Each of a gripper's two slides has a small toothed belt that lies open when the gripper is spread. Fingers must be kept out: 40 guards a year.

Datum: the gripper's pitch axis, x back, z up, y counted outward from the middle. The places are the left slide's; the right slide is the same one turned over about x, so one guard fits both. The belt runs at z 27 between a lead screw at x −134 (pulley flange 32 mm across) and a motor at x −86 (22.3 mm across, and it may move 1 mm back to tension the belt). The pulleys and their hubs end at y 121. The frame plate's outer face is at y 95, with M3 threads at z 2, x −108 and −80; a bearing retainer and its screw heads stand 5 mm proud of it, and the head of a motor screw at x −102, z 11 (7 mm across) stands 4 mm proud. Just ahead, a sliding bar has its rear face at x −154.5, z 6 to 48, and bows up to 2 mm toward the guard when the hand grips.

The guard is a thin cup with feet, printed in black PA12 and left unpainted. Its 2 mm wall follows the belt: inside radii of 17 mm round the screw's pulley and 13.5 mm round the motor's leave 1 mm and, with the belt tightened, 1.3 mm. The closed face is at y 125, with its inside 2 mm beyond the hubs.

The open rim is at y 98, 3 mm off the plate and 1 mm over the retainer, which is 2 mm thick without its screw heads. Two feet, 8 mm across, stand 6 mm high on the plate, and ears 3 mm thick join them to the cup's underside.

A rim at y 101 would clear every screw head, but it would leave a 6 mm slot all round. A fingertip reaches 10 mm through a slot so wide (ISO 13857), and the screw pulley's flange turns only 3 mm in. Through the 3 mm slot it reaches 2 mm. Only over the screw heads do round gaps take the rim back to y 101: 8 mm across at the retainer's two (x −134, z 11 and 43), which leaves 1 mm above them, and 12 mm at the motor's, which moves with the belt's tension. The heads fill these gaps so far that less than 4 mm stays open beside them, and there too the reach is 2 mm.

The bar decides the front end. The full curve would stand only 1.5 mm from it, less than the 2 mm it bows. So I cut a notch 16 mm high through the end wall, right down to the rim, and what remains is 3.3 mm away. The bar covers the notch from the front. The notch also takes the edge off the closed face, which leaves a slot 6 mm wide beside the bar; the pulley's flange lies 11 mm down it, just beyond a fingertip's 10 mm.

CAD program (build123d, mm):

```python
"""Belt guard. Keeps fingers out of a slide's belt when the gripper stands open.

Drawn in place on the left slide, where outward is -y: the brief's y 101 is -101 here.
"""

import math
from build123d import *

X, Y, Z = Vector(1, 0, 0), Vector(0, 1, 0), Vector(0, 0, 1)


def polar(r, angle, z=0.0):
    return Vector(r * math.cos(math.radians(angle)), r * math.sin(math.radians(angle)), z)


def grid(us, vs):
    return [(u, v) for u in us for v in vs]


CLEAR = {3: 3.4, 4: 4.5, 5: 5.5, 6: 6.6, 8: 9}  # clearance holes, ISO 273 medium
PALM_Y = 81
PALM_T = 14
PALM_OUT = PALM_Y + PALM_T
SLIDE_Z = 27
SLIDE_X = -134
SLIDE_MOTOR_X = -86
BAR_X = (-182, -154.5)
GUARD_SCREWS, GUARD_Y, GUARD_RADII, GUARD_WALL = grid((-108, -80), [2]), (101, 125), (17, 13.5), 2
GUARD_NOTCH, GUARD_NOTCH_HALF = 6, 8  # room for the bar, which bows under the grip and covers this notch from the front
GUARD_RIM = 98  # the wall goes on below the ears, to 3 off the plate: fingertips stay out
HEAD_GAPS = {8: grid([SLIDE_X], (SLIDE_Z - 16, SLIDE_Z + 16)), 12: [(-102, 11)]}  # by diameter, gaps in the rim for the heads of the retainer's screws and the motor's
FOOTED = (Align.CENTER, Align.CENTER, Align.MIN)
CUT = Mode.SUBTRACT


def at_y(y, points):
    return [(x, y, z) for x, z in points]


def across(y):
    """The upright plane at y: a sketch's x and y are the robot's x and z."""
    return Plane.XZ.offset(-y)


def facing(points, out):
    return [Plane(origin=point, z_dir=out).location for point in points]


def holes(points, d, depth, out=Z):
    """Holes into a face that looks along out."""
    with Locations(*facing(points, -out)):
        Cylinder(d / 2, depth, align=FOOTED, mode=CUT)


def pegs(points, d, height, out=Z):
    with Locations(*facing(points, out)):
        Cylinder(d / 2, height, align=FOOTED)


def block(xs, ys, zs, mode=Mode.ADD):
    with Locations((min(xs), min(ys), min(zs))):
        Box(*(max(span) - min(span) for span in (xs, ys, zs)), align=(Align.MIN,) * 3, mode=mode)


def belt_outline(xs, radii, grow=0.0):
    """The outline round two pulleys on the x axis."""
    (x0, r0), (x1, r1) = sorted((x, r + grow) for x, r in zip(xs, radii))
    lean = math.degrees(math.asin((r0 - r1) / (x1 - x0)))
    a, b = polar(r0, 90 - lean) + X * x0, polar(r1, 90 - lean) + X * x1
    with BuildSketch() as outline:
        with BuildLine():
            ThreePointArc(a, (x0 - r0, 0), (a.X, -a.Y))
            ThreePointArc(b, (x1 + r1, 0), (b.X, -b.Y))
            Line(a, b)
            Line((a.X, -a.Y), (b.X, -b.Y))
        make_face()
    return outline.sketch


def guard_outline(grow):
    return Pos(0, SLIDE_Z) * belt_outline((SLIDE_X, SLIDE_MOTOR_X), GUARD_RADII, grow)


near, far = GUARD_Y
with BuildPart() as guard:
    extrude(across(-GUARD_RIM) * guard_outline(GUARD_WALL), far - GUARD_RIM, dir=-Y)
    for x, z in GUARD_SCREWS:
        block((x - 4, x + 4), (-near, -near - 3), (z - 4, SLIDE_Z))
    pegs(at_y(-PALM_OUT, GUARD_SCREWS), 8, near - PALM_OUT, -Y)
    extrude(across(-GUARD_RIM) * guard_outline(0), far - GUARD_RIM - GUARD_WALL, dir=-Y, mode=CUT)
    block((BAR_X[1], BAR_X[1] + GUARD_NOTCH), (-GUARD_RIM, -far), (SLIDE_Z - GUARD_NOTCH_HALF, SLIDE_Z + GUARD_NOTCH_HALF), CUT)
    for d, points in HEAD_GAPS.items():
        holes(at_y(-GUARD_RIM, points), d, near - GUARD_RIM, Y)
    holes(at_y(-PALM_OUT, GUARD_SCREWS), CLEAR[3], near + 3 - PALM_OUT, Y)

result = guard.part
```
